Each hip joint of a walking robot is a closed drive, 96 mm across; this piece shuts the motor end of its housing, holds the rotor's rear bearing and carries the driver board. Counted backward from its motor-side face: the bearing, 17 x 26 x 5 mm, starts at 0; the housing's rim, with an 80 mm bore, lies at 3 mm and has four M4 threads at 45° and two 4 mm dowels at 30° and 150°, all on an 88 mm circle; an encoder disc 31 mm across spins between 6.7 and 7.3 mm; and the board, 79 mm across with M2 screws 36.5 mm either side of the axis at 0° and 180°, rests at 10 mm. Three sleeved motor pins, 2.2 mm thick, pass at a radius of 35.5 mm, at 270° and 38° to each side of it. Some drives are held from behind, and 70 N m then pass along the dowels. We need 300 a year.

Bearing, housing and board must share one axis, so I turn the plate from 6061 and then drill it and mill its back. A 79.92 mm spigot, 3 mm long, centres it in the housing's 80 mm bore. The bearing seat is 25.99 mm, a light press, and a narrow lip behind it stops the outer ring.

The plate is 10 mm thick in all, which sets the board's height. A 4 mm recess in the back leaves a 6 mm wall and clears the spinning disc by 0.7 mm. Two pads stay standing in the recess for the M2 screws, so that the board is held on metal there.

Outside the recess a solid rim takes the M4 screws and the dowels through 7 mm of metal. The 3 mm holes for the motor pins leave 0.4 mm round each sleeve.

The model, in FreeCAD:

```python
"""End plate 96.

z is the drive's axis, with 0 at the output end of the housing: the plate's motor-side face lies at z = -52, and its back at z = -62.
"""

import math
import FreeCAD as App
import Part
from FreeCAD import Vector

Z = Vector(0, 0, 1)


def sin(degrees):
    return math.sin(math.radians(degrees))


def cos(degrees):
    return math.cos(math.radians(degrees))


def circle_of(d, count, start=0, z=0):
    """Places on a bolt circle."""
    return [Vector(d / 2 * cos(start + 360 * k / count), d / 2 * sin(start + 360 * k / count), z) for k in range(count)]


def turn(*profile):
    """A round body from corners (radius, z)."""
    points = [Vector(radius, 0, z) for radius, z in profile]
    return Part.Face(Part.makePolygon(points + points[:1])).revolve(Vector(0, 0, 0), Z, 360)


def drill(places, d, depth):
    """Holes that go up from each place."""
    return [Part.makeCylinder(d / 2, depth, place, Z) for place in places]


def arc(start, middle, end):
    return Part.Arc(start, middle, end).toShape()


CLEAR = 4.5
SLIP = 0.02
BEARING_FIT = 0.01  # interference of bearing seats: k5 shafts, N7 bores
LEAD_IN = 0.4
BEARING_WALL, SPIGOT, END_PLATE = 6, 3, 10

d = 96
roller = (60, 76, 8)  # crossed-roller bearing: bore, outside, width
proud = 1  # how far that bearing stands out of the housing; its rim is the module's pilot
rotor_bearing = (6803, 17, 26)  # number, bore, outside
gears = 18  # length of the cycloidal set
motor = (80, 52, 42, 13, 3.5)  # stator outside, stator bore, rotor bore, stack, end turns
cap = (96, 80, 12, 4, 88)  # outside, inside, room over the board, thread, bolt circle
back_dowel = 4

roller_back = proud - roller[2]
wall_front = roller_back - gears
wall_back = wall_front - BEARING_WALL
stack_front = wall_back - 0.5 - motor[4]
stack_back = stack_front - motor[3]
plate_front = stack_back - 0.5 - motor[4]
plate_back = plate_front - END_PLATE

board_d = cap[1] - 1
board_screws = [Vector(way * (board_d / 2 - 3), 0, plate_back) for way in (1, -1)]
terminals = [Vector((board_d / 2 - 4) * sin(angle), (4 - board_d / 2) * cos(angle), plate_back) for angle in (-38, 0, 38)]
plate_screws = circle_of(cap[4], 4, 45, plate_back)
# Two that are not opposite each other, so that the module fits one way round.
back_dowels = circle_of(cap[4], 3, 30, plate_back)[:2]

r, ball, spigot, c = d / 2, (rotor_bearing[2] - BEARING_FIT) / 2, (motor[0] - 4 * SLIP) / 2, LEAD_IN
plate = turn((spigot - c, plate_front), (ball + c, plate_front), (ball, plate_front - c), (ball, plate_front - 5), (ball - 1.5, plate_front - 5),
             (ball - 1.5, plate_back), (r - c, plate_back), (r, plate_back + c), (r, plate_front - SPIGOT), (spigot, plate_front - SPIGOT), (spigot, plate_front - c))

# Round recess with an ear left standing at each board screw, its corners rounded
rim, ear_r, rounding = (cap[1] - 3) / 2, 4, 2.2
ear = board_screws[0].x + 1.5
x = ((rim - rounding) ** 2 + ear ** 2 - (ear_r + rounding) ** 2) / (2 * ear)
y = math.sqrt((rim - rounding) ** 2 - x ** 2)
centre = Vector(x, y, 0)
to_rim = Vector(x, y, 0) * (1 / (rim - rounding))
to_ear = Vector(ear - x, -y, 0) * (1 / (ear_r + rounding))
bisector = to_rim + to_ear
bisector.normalize()
on_rim = centre + to_rim * rounding
on_corner = centre + bisector * rounding
on_ear = centre + to_ear * rounding


def below(point):
    return Vector(point.x, -point.y, 0)


half = [
    arc(on_rim, on_corner, on_ear),
    arc(on_ear, Vector(ear - ear_r, 0, 0), below(on_ear)),
    arc(below(on_ear), below(on_corner), below(on_rim)),
    arc(below(on_rim), Vector(0, -rim, 0), on_rim * -1),
]
outline = Part.Wire(half + [edge.rotated(Vector(0, 0, 0), Z, 180) for edge in half])
recess = Part.Face(outline).translated(Vector(0, 0, plate_back)).extrude(Z * (END_PLATE - BEARING_WALL))

plate = plate.cut(recess)
plate = plate.cut(drill(terminals, 3, END_PLATE)
                  + drill(board_screws, 2, END_PLATE)
                  + drill(plate_screws, CLEAR, END_PLATE - SPIGOT)
                  + drill(back_dowels, back_dowel, END_PLATE - SPIGOT))

result = plate
Part.show(result)
```
